The negative pole of a lithium-ion cell passes through the lid. This part is its inner half, in contact with electrolyte at the anode's potential.

Heights are from the face that the seal presses on, up positive, all on one axis:

| Neighbour | Interface |
|---|---|
| Seal ring | bore 9.8 mm, outside 15.5 mm; reaches up to 2.1 mm |
| Lid | underside at 1.6 mm, hole 12 mm |
| Plastic boss | rests on the same face; 18.5 mm inside, 22 mm outside |
| Copper connector | 1.2 mm plate, hole 10.06 mm, upper face at −1.5 mm |
| Aluminium upper half | 10 mm across; the joint must stay dry, above the ring |
| Plastic collar | bore 10.2 mm, from 2.7 to 3.2 mm |

It carries 66 A steadily and 180 A for 10 s, and must seal for ten years. The line needs 3,000,000 a year.

At the anode's potential aluminium would take up lithium and crumble, so the wetted half is copper ETP. It is cold headed oversize. After the friction weld to the aluminium half, shank and sealing face are turned, which gives the ring a clean, true seat.

The 10 mm shank stretches the ring's 9.8 mm bore slightly, so the ring stays on during assembly. It ends at 2.95 mm, which puts the joint 0.85 mm above the ring and inside the plastic collar.

The flange is 21 mm wide and 1.5 mm thick. It backs the whole ring and laps the boss by 1.25 mm all round. Below it, a 10 mm spigot as long as the connector is thick ends flush with it, ready for a laser weld.

The shank's 78.5 mm² carries 66 A at under 0.9 A/mm².

CAD program (FreeCAD, mm):

```python
"""Negative post."""

import FreeCAD as App
import Part
from FreeCAD import Vector

HEIGHT = 102
LID_T = 2
SEAT_DEPTH = 0.4  # the insulating tray that bears the plastic collar sits this deep in the lid's top
POST_D, FLANGE_D, FLANGE_T = 10, 21, 1.5
COLLAR_H = 0.5
BOSS_H = 0.3
FILM = 0.1
PAD_T = 0.5
LOWER_T = 1.3
LINK_T = 1.2
Z_CAN = PAD_T + FILM
Z_TOP = Z_CAN + HEIGHT
Z_LID = Z_TOP - LID_T
Z_TRAY = Z_TOP - SEAT_DEPTH
Z_FLANGE = Z_LID - LOWER_T - BOSS_H
BOND = Z_TRAY - COLLAR_H / 2 - Z_FLANGE  # copper meets aluminium in the tray's collar, on the dry side
POST_FOOT = [(0, -FLANGE_T - LINK_T), (POST_D / 2, -FLANGE_T - LINK_T), (POST_D / 2, -FLANGE_T),
             (FLANGE_D / 2, -FLANGE_T), (FLANGE_D / 2, 0), (POST_D / 2, 0)]  # spigot and flange

points = [Vector(x, 0, z) for x, z in POST_FOOT + [(POST_D / 2, BOND), (0, BOND)]]
profile = Part.Face(Part.makePolygon(points + points[:1]))
result = profile.revolve(Vector(0, 0, 0), Vector(0, 0, 1), 360)
Part.show(result)
```
